- Passes the clamping force of a robot's wheel hub to the inner ring of its outer axle bearing, and turns with them.
- Datum: outer face of that bearing, measured outward along the axle.
- Axle: 12 mm diameter.
- Bearing inner ring: 17.1 mm outside diameter. Only this ring may be touched.
- A fixed retaining ring lies from 0 to 1.2 mm; its lugs reach in to a diameter of 20 mm.
- The fixed bearing housing, 28 mm in bore, ends at 3.5 mm. The hub's inner face, 30 mm across, must run at 4 mm.
- One M5 end screw clamps the stack with up to 5 kN.
- 60 a year, indoors.

The hub is wider than the housing's bore, so this ring alone keeps the two from rubbing. Its length is 4 mm, which leaves 0.5 mm between turning hub and fixed housing.

The outside diameter is 17 mm. It covers almost the whole face of the inner ring without reaching past it, and passes the retaining ring's lugs with 1.5 mm to spare. The bore is 12.2 mm, so it slides over the axle and only the end faces locate anything.

After 0.3 mm chamfers on all edges, the faces bear on about 83 mm². At 5 kN that is 60 MPa, too much for a plastic ring but easy for stainless 303. It is turned from bar, a process that readily gives the square, parallel faces that the hub needs to run true.

The part in build123d (millimetres):

```python
"""Hub spacer."""

from build123d import *

X_HUB = 145
AXLE_D = 12
COLLAR_D = 16
BEARING_W = 8
X_BEARING = 115
BEARING_GAP = 10
X_CIRCLIP = X_BEARING + 2 * BEARING_W + BEARING_GAP
ON = (Align.CENTER, Align.CENTER, Align.MIN)
CUT = Mode.SUBTRACT


def disc(d, z0, z1, mode=Mode.ADD, at=((0, 0),)):
    """A round boss or bore between two heights."""
    with Locations(*[(x, y, min(z0, z1)) for x, y in at]):
        Cylinder(d / 2, abs(z1 - z0), align=ON, mode=mode)


outside = COLLAR_D + 1
bore = AXLE_D + 0.2
length = X_HUB - X_CIRCLIP

with BuildPart() as ring:
    disc(outside, 0, length)
    disc(bore, 0, length, CUT)
    chamfer(ring.edges().filter_by(GeomType.CIRCLE), 0.3)

result = ring.part
```
